A robot mower's cutting deck hangs on parallel links. One upright plate on each side of the deck carries the link pins. Datum: the front pin's axis along the machine, and the deck plate's top face for height; in mm.
- Pins at 0 and 350, both 22 above the deck plate, in flanged bushes of 14 outside and 6 long, flange included. Both must line up with those of the opposite plate.
- Deck plate: aluminium, 4 thick, to be welded to.
- A box tube, 60 wide and 30 high, crosses on the deck plate with its middle at 265. It is welded here too.
- With the deck fully raised, a tray hangs 48 above the deck plate.
- Load: up to 960 N along the machine on one side, when a blade guard strikes a root.
- 800 a year.

The plate has to weld to an aluminium deck, so it is aluminium as well, 5052-H32, laser-cut from 5 mm. With the bush's 1 mm flange, that thickness uses the bush's full 6 mm length.

At 960 N the bush presses on its hole with 960 / (14 × 5) = 14 MPa, which is little. Welding distortion matters more than strength, so the two 14 mm seats are reamed in line with the other side after welding. Cut at 14 mm, they would leave the reamer nothing to true up, so the laser cuts them at 13 mm, with 0.5 mm a side to spare. The program draws them as cut.

The plate is 384 mm long and 36 mm high. That leaves 7 mm of metal above each bush and 12 mm of air under the tray.

Two 40 mm tabs drop into slots in the deck plate and place it lengthwise before welding. The slots are open at the deck plate's edge, so a clamp has to hold the plate inward against them. A notch lets the box tube through. An extruded tube 60 mm wide may be 0.4 mm oversize, and with only 0.1 mm of play a side the notch would be 0.2 mm too narrow for it. So the notch has 0.5 mm a side and above, which makes it 61 mm wide and 30.5 mm high. Only 5.5 mm of plate remains over it, so the welds to the tube carry the load past the notch.

The model, in OpenSCAD:

```openscad
// Deck cheek, drawn from the mower's origin: x runs rearward and y up, with the front pin at (-684.9, 336) and the deck plate's top at y = 314.

$fn = 96;

SIDES = [1, -1];
TUBE_PLAY = 0.5;  // round the box tube, which may be 0.4 oversize
PLATE_T = 5;
TAB = 40;
LIFT = 80;
HEADS = [[0, -680], [235, -420], [-235, -420]];
LINK_L = 160;
PIVOT_Z = 296;
PIVOT_Y = [-530, -180];
SWING = asin(LIFT / 2 / LINK_L);
LINK_RUN = LINK_L * cos(SWING);
DECK_Z = 310;
DECK_T = 4;
CHEEK_TOP = 350;
CHEEK_TABS = [-660, -520];
DECK_TUBE = [60, 30, 2];  // the box tube that crosses on the deck plate: width, height, wall
PIVOT_BUSH = 14;
SEAT_CUT = PIVOT_BUSH - 1;  // as the laser cuts the bushes' seats; they are reamed to size in line after welding

PIN_Y = [for (y = PIVOT_Y) y - LINK_RUN];
PIN_Z = PIVOT_Z + LIFT / 2;
DECK_TOP = DECK_Z + DECK_T;

END = 17;  // from a pin to the cheek's end
CORNER_R = 10;
eps = 0.01;

// A tab, or with grow the slot for it.
module patch(xs, ys, grow = 0) {
    translate([min(xs) - grow, min(ys) - grow])
        square([max(xs) - min(xs) + 2 * grow, max(ys) - min(ys) + 2 * grow]);
}

function tab_at(middle) = [middle - TAB / 2, middle + TAB / 2];

module cheek_holes() {
    for (y = PIN_Y)
        translate([y, PIN_Z])
            circle(d = SEAT_CUT);
}

module shape() {
    ends = [PIN_Y[0] - END, PIN_Y[1] + END];
    hull() {
        patch(ends, [DECK_TOP, CHEEK_TOP - CORNER_R]);
        for (x = [ends[0] + CORNER_R, ends[1] - CORNER_R])
            translate([x, CHEEK_TOP - CORNER_R])
                circle(CORNER_R);
    }
}

module notch() {
    patch([for (s = SIDES) HEADS[1][1] + s * DECK_TUBE[0] / 2], [DECK_Z, DECK_TOP + DECK_TUBE[1]], TUBE_PLAY);
}

linear_extrude(PLATE_T)
    difference() {
        union() {
            shape();
            for (y = CHEEK_TABS)
                patch(tab_at(y), [DECK_Z, DECK_TOP + eps]);
        }
        notch();
        cheek_holes();
    }
```
